- Ties a piston rod to a yoke so that the two can shift sideways by 0.25 and cannot bind.
- Datum: the yoke's rear face, forward positive.
- Yoke: a 15 hole through a 5.4 web, then a 26 recess up to the tool face at 12. The play along the rod should be about 0.15.
- Rod: a 10 mm shoulder at -2, then an M8 end to 11.
- In the recess: a thin M12 x 1 nut, 18 across flats and 6 thick, tightened to 8 N m. It must not clamp the yoke or stand out of the tool face.
- With the yoke hard in, the cylinder's rod wiper comes to -3.35, inside a 26 opening.
- Loads: up to 1,750 N, push or pull, at the end stops.
- The sleeve must be held from behind the yoke while the nut is tightened.
- 4,000 a year.

The nut must be tight and the yoke loose, so the nut seats on a shoulder of the sleeve. A 14.5 body, 5.55 long, sets that shoulder 0.15 beyond the 5.4 web and leaves 0.25 all round in the 15 hole.

Behind the yoke is a flange 3 thick and 18 across flats, which a spanner can hold. Its corners, 20.8 across, enter the 26 opening freely. The sleeve is turned from hexagon bar of that size, so the flats need no milling. Free-cutting steel suits two threads cut in one chucking; zinc protects it.

The rod's shoulder seats 1 below the flange's face, in a pilot 10.2 across. The M8 thread runs on through the sleeve.

The thinnest wall is at the 10.6 relief, 38 mm² round the M8. The nut's 8 N m pulls about 3.3 kN; with 1,750 N added, that is 134 MPa.

The part in CadQuery (millimetres):

```python
"""Coupling sleeve. Stands on its hexagon flange; the M12 x 1 end is up, which is forward. z = 0 lies 3 behind the yoke's rear face."""

import math
import cadquery as cq

M8 = (8, 1.25, 6.8)
M12_FINE = (12, 1, 11)
EDGE = 0.3  # broken edges, and the mouths of holes
YOKE_T = 12
RECESS_DEPTH = 6.6
SLEEVE_AF, SLEEVE_HEX, SLEEVE_D, SLEEVE_EDGE = 18, 3, 14.5, 0.1
FLOAT_PLAY = 0.15  # along the stroke
SLEEVE_BODY = YOKE_T - RECESS_DEPTH + FLOAT_PLAY  # the nut seats on this shoulder at 8 N m, so the yoke is held but can shift
COUPLING_NUT_T = 6
SLEEVE_L = SLEEVE_HEX + SLEEVE_BODY + COUPLING_NUT_T
SLEEVE_RELIEF = (10.6, 1.6)  # diameter and width
PILOT_D, PILOT_DEPTH = 10.2, 1  # takes the rod's shoulder
SLEEVE_STEP_D, SLEEVE_STEP = 13, 0.4  # a shallow recess round the rod


def half_section(*points):
    """A half section (radius, z), to be revolved about z."""
    return cq.Workplane("XZ").polyline(points).close()


def thread_lead(thread):
    """The chamfer at the start of an outside thread, to below its root."""
    return 0.8 * thread[1]


def hexagon(af, height):
    """A hexagon on z = 0 whose lower corners are turned off at 30 degrees."""
    cone = half_section(
        (0, 0), (af / 2, 0), (af / 2 + height / math.tan(math.radians(30)), height), (0, height)
    ).revolve(360, (0, 0, 0), (0, 1, 0))
    return cq.Workplane("XY").polygon(6, 2 * af / math.sqrt(3)).extrude(height).intersect(cone)


shoulder, r = SLEEVE_HEX + SLEEVE_BODY, M12_FINE[0] / 2

# shoulder, thread relief and M12 x 1 end
barrel = half_section(
    (0, SLEEVE_HEX),
    (SLEEVE_D / 2, SLEEVE_HEX),
    (SLEEVE_D / 2, shoulder - SLEEVE_EDGE),
    (SLEEVE_D / 2 - SLEEVE_EDGE, shoulder),
    (SLEEVE_RELIEF[0] / 2, shoulder),
    (SLEEVE_RELIEF[0] / 2, shoulder + SLEEVE_RELIEF[1]),
    (r, shoulder + SLEEVE_RELIEF[1]),
    (r, SLEEVE_L - thread_lead(M12_FINE)),
    (r - thread_lead(M12_FINE), SLEEVE_L),
    (0, SLEEVE_L),
).revolve(360, (0, 0, 0), (0, 1, 0))

# recess, pilot and M8 clearance, from below
bore = half_section(
    (0, 0),
    (SLEEVE_STEP_D / 2 + SLEEVE_EDGE, 0),
    (SLEEVE_STEP_D / 2, SLEEVE_EDGE),
    (SLEEVE_STEP_D / 2, SLEEVE_STEP),
    (PILOT_D / 2 + EDGE, SLEEVE_STEP),
    (PILOT_D / 2, SLEEVE_STEP + EDGE),
    (PILOT_D / 2, PILOT_DEPTH),
    (M8[0] / 2, PILOT_DEPTH),
    (M8[0] / 2, SLEEVE_L - EDGE),
    (M8[0] / 2 + EDGE, SLEEVE_L),
    (0, SLEEVE_L),
).revolve(360, (0, 0, 0), (0, 1, 0))

result = hexagon(SLEEVE_AF, SLEEVE_HEX).union(barrel).cut(bore)
```
